A tamping rammer of 60.7 kg is lifted by one hook or one hand at its top, and this part is what they take hold of; with a snatch the pull is 1,200 N. It is joined to two parallel steel rails of 25 x 2 mm tube, 320 mm apart between centres, which rise 27° towards the rear; under it the filter hood's knob reaches 82 mm above the plane of the rails and needs at least 60 mm of hand room, and the machine's height limit leaves 300 mm above the rails. It stands outdoors all its life, and 3,000 are needed yearly.

A hook should slide to the middle and stay there, so the hoop is a peak: two straight legs at 52° with one 62 mm bend between them. The underside of the bend is about 153 mm above the rails' plane, 71 mm clear of the knob.

I use 25 x 2 mm tube in S235, like the rails, so they weld evenly. As the worst case I let the rails spread freely and treat the hoop as a beam: 600 N x 160 mm = 96 Nm on a modulus of 770 mm³, or 125 MPa. Yield is 235 MPa.

Each end is notched to the round of its rail, which gives the weld a close fit all round. One bend and two notches are all the work before welding. Powder coating follows, on the whole frame at once.

The model, in CadQuery:

```python
"""Hoop."""

import math
import cadquery as cq

TUBE_D = 25
TUBE_WALL = 2
RAIL_X = 160
HOOP_ANGLE = 52
HOOP_R = 62


def polar(length, angle):
    return length * math.cos(math.radians(angle)), length * math.sin(math.radians(angle))


HOOP_END = polar(6, HOOP_ANGLE)
FOOT_X, FOOT_Z = RAIL_X - HOOP_END[0], HOOP_END[1]

# The bend at the top is tangent to both legs
BEND_Z = RAIL_X * math.tan(math.radians(HOOP_ANGLE)) - HOOP_R / math.cos(math.radians(HOOP_ANGLE))
BEND_DX, BEND_DZ = polar(HOOP_R, 90 - HOOP_ANGLE)

path = (
    cq.Workplane("XZ")
    .moveTo(FOOT_X, FOOT_Z)
    .lineTo(BEND_DX, BEND_Z + BEND_DZ)
    .threePointArc((0, BEND_Z + HOOP_R), (-BEND_DX, BEND_Z + BEND_DZ))
    .lineTo(-FOOT_X, FOOT_Z)
)

leg_x, leg_z = polar(1, HOOP_ANGLE)
hoop = (
    cq.Workplane(cq.Plane(origin=(FOOT_X, 0, FOOT_Z), xDir=(0, 1, 0), normal=(-leg_x, 0, leg_z)))
    .circle(TUBE_D / 2)
    .circle(TUBE_D / 2 - TUBE_WALL)
    .sweep(path)
)

rails = (
    cq.Workplane("XZ")
    .pushPoints([(RAIL_X, 0), (-RAIL_X, 0)])
    .circle(TUBE_D / 2)
    .extrude(TUBE_D, both=True)
)

result = hoop.cut(rails)  # notched to the rails
```
